- Body of an air gripper that enters an open mould: cylinder and jaw mount.
- Datum: the cylinder's axis at the rear face; y forward, z up.
- Piston 20 mm, rod 8 mm, stroke 4 mm, 5 bar on either side. O-rings sit on piston, rod and rear cap. The piston's collar must stop at y = 48. Round the collar a spring, 18 mm outside, pushes the piston back from y = 48 and keeps the jaws shut without air.
- The cap's plug is 7 mm deep; its M3 screws are at (x, z) = (8, 17) and (-8, -17).
- Two jaws 16 mm thick swing on 4 mm pins at y = 70, z = ±18. A 3 mm pin across the rod, at y = 68 to 72, drives them and reaches out to x = -12. The piston must not turn.
- Two switches, 4 mm round, must sense the piston's magnet from close by and be adjustable along y.
- Mounting face at x = 14: M3 threads at y = 18 and 32, z = ±14; 3 mm dowels at (y, z) = (6, -14) and (25, 14).
- 120 a year.

Cylinder and jaw pivots in one piece keep the pins square to the rod, so I mill a block of 28 × 80 × 50 mm from 6061-T6. All seals sit on the other parts; the body needs only two plain bores, finished smooth so that they don't wear the O-rings.

The 20 mm bore ends at y = 48, where its floor stops the piston's collar and bears the spring. The 8 mm rod bore runs on to y = 56. From there a slot 16.2 mm wide takes both jaws, with cheeks 5.9 mm thick for the pivot pins. In one cheek a slot 3.2 mm high guides the end of the cross pin, which keeps the piston from turning.

The switches slide in two round slots 4.2 mm wide, open to the side for their leads. Only about 1.5 mm of metal is left to the bore, so they sit close to the magnet. The shutting air enters by an M5 port at y = 43, ahead of the piston's seal. Four M3 screws pass right through the body, above and below the bore.

The part in build123d (millimetres):

```python
"""Gripper body."""

import math
from build123d import *

PITCH = {3: 0.5, 4: 0.7, 5: 0.8, 6: 1, 8: 1.25, 12: 1.75}
CLEAR = {3: 3.4, 4: 4.5, 5: 5.5, 6: 6.6, 8: 9}
COUNTERBORE = {3: (6.5, 3.5), 4: (8, 4.5), 5: (9.5, 5.5), 6: (11, 7)}
LEAD_IN = 0.5
PIN_PRESS = 0.02
PISTON_STROKE = 4
GRIPPER_W, GRIPPER_L, GRIPPER_H = 28, 80, 50
GRIPPER_SCREWS = [(y, z) for y in (18, 32) for z in (-14, 14)]
GRIPPER_DOWEL, GRIPPER_DOWELS = 3, [(6, -14), (25, 14)]
BORE_D = 20
BORE_L = 48
ROD_D = 8
SHUT_PORT_Y = 43
CAP_SCREWS = [(8, 17), (-8, -17)]
JAW_T = 16
JAW_SLOT_Y = 56
JAW_PIVOT = (70, 18)
CROSS_PIN_Y = 68
JAW_SLOT = JAW_T + 0.2
PIVOT_D = 4
PIN_SLOT = 3.2
SWITCH_D = 4
SWITCH_X = -11.6
SWITCH_Z = (-7, 7)
SWITCH_SLOT = SWITCH_D + 0.2
SWITCH_SLIT = 2.4
SWITCH_SLOT_L = 29
PX, PY, PZ = Vector(1, 0, 0), Vector(0, 1, 0), Vector(0, 0, 1)
ON_BASE = (Align.CENTER, Align.CENTER, Align.MIN)
CUT = Mode.SUBTRACT


def facing(point, way, across=None):
    """A place whose z points along way."""
    return Location(Plane(point, x_dir=across or (PY if abs(way.X) > 0.5 else PX), z_dir=way))


def on_x(x, points):
    return [(x, y, z) for y, z in points]


def on_y(y, points):
    return [(x, y, z) for x, z in points]


def oblong(u0, u1, v0, v1, radius=0):
    return [(u0, v0, radius), (u1, v0, radius), (u1, v1, radius), (u0, v1, radius)]


def window(centre, width, height, radius=0):
    return oblong(centre[0] - width / 2, centre[0] + width / 2, centre[1] - height / 2, centre[1] + height / 2, radius)


def outline(corners):
    """A face through corners (u, v) or (u, v, radius)."""
    points, spans = [Vector(c[0], c[1]) for c in corners], []
    for k, corner in enumerate(corners):
        here, radius = points[k], corner[2] if len(corner) > 2 else 0
        back, on = (points[k - 1] - here).normalized(), (points[(k + 1) % len(points)] - here).normalized()
        half = math.radians(back.get_angle(on)) / 2
        middle = here + (back + on).normalized() * radius * (1 / math.sin(half) - 1) if radius else None
        spans.append((here + back * radius / math.tan(half), middle, here + on * radius / math.tan(half)))
    edges = []
    for k, (start, middle, end) in enumerate(spans):
        if (spans[k - 1][2] - start).length > 1e-6:
            edges.append(Edge.make_line(spans[k - 1][2], start))
        if middle is not None:
            edges.append(Edge.make_three_point_arc(start, middle, end))
    return Face(Wire(edges))


def prism(corners, axis, start, end, mode=Mode.ADD):
    """Extrudes an outline along an axis; its corners are (y, z), (x, z) or (x, y)."""
    plane, way = {"x": (Plane.YZ.offset(start), PX), "y": (Plane.XZ.offset(-start), PY), "z": (Plane.XY.offset(start), PZ)}[axis]
    extrude(plane * (corners if isinstance(corners, Face) else outline(corners)), amount=end - start, dir=way, mode=mode)


def slab(x0, x1, y0, y1, z0, z1, mode=Mode.ADD):
    with Locations(((x0 + x1) / 2, (y0 + y1) / 2, (z0 + z1) / 2)):
        Box(abs(x1 - x0), abs(y1 - y0), abs(z1 - z0), mode=mode)


def rounds(points, way, d, length, mode=Mode.ADD):
    with Locations(*[facing(p, way) for p in points]):
        Cylinder(d / 2, length, align=ON_BASE, mode=mode)


def holes(points, way, d, depth):
    rounds(points, way, d, depth, CUT)


def tapped(points, way, size, depth):
    """Blind threads, drilled three pitches deeper."""
    holes(points, way, size, depth)
    holes(points, way, round(size - PITCH[size] + 0.01, 1), depth + 3 * PITCH[size])


def counterbored(points, way, size, through):
    holes(points, way, CLEAR[size], through)
    holes(points, way, *COUNTERBORE[size])


def countersunk(points, way, d, mouth):
    with Locations(*[facing(p, way) for p in points]):
        Cone(mouth / 2, d / 2, (mouth - d) / 2, align=ON_BASE, mode=CUT)


def seat(point, way, d, depth):
    """A bore with its lead-in."""
    holes([point], way, d, depth)
    countersunk([point], way, d, d + 2 * LEAD_IN)


JAW_PIVOTS = [(JAW_PIVOT[0], s * JAW_PIVOT[1]) for s in (1, -1)]

x, z = GRIPPER_W / 2, GRIPPER_H / 2
with BuildPart() as body:
    prism(window((0, 0), GRIPPER_W, GRIPPER_H), "y", 0, GRIPPER_L)
    slab(-JAW_SLOT / 2, JAW_SLOT / 2, JAW_SLOT_Y, GRIPPER_L, -z, z, CUT)
    seat((0, 0, 0), PY, BORE_D, BORE_L)
    seat((0, BORE_L, 0), PY, ROD_D, JAW_SLOT_Y - BORE_L)
    tapped(on_y(0, CAP_SCREWS), PY, 3, 6)
    holes(on_x(-x, JAW_PIVOTS), PX, PIVOT_D - PIN_PRESS, GRIPPER_W)
    # the cross pin's end runs in this slot, so that the piston can't turn
    prism(window((CROSS_PIN_Y + PISTON_STROKE / 2, 0), PIN_SLOT + PISTON_STROKE + 1, PIN_SLOT, PIN_SLOT / 2), "x", -x, 0, CUT)
    holes(on_x(x, GRIPPER_DOWELS), -PX, GRIPPER_DOWEL - PIN_PRESS, 6.5)
    counterbored(on_x(-x, GRIPPER_SCREWS), PX, 3, GRIPPER_W)
    holes([(-x, SHUT_PORT_Y, 0)], PX, 5, x)  # M5 air port, ahead of the piston's seal
    for level in SWITCH_Z:
        holes([(SWITCH_X, 0, level)], PY, SWITCH_SLOT, SWITCH_SLOT_L)
        prism(oblong(-SWITCH_SLIT, SWITCH_SLOT_L - 1, level - SWITCH_SLIT / 2, level + SWITCH_SLIT / 2, SWITCH_SLIT / 2), "x", -x, SWITCH_X, CUT)

result = body.part
```
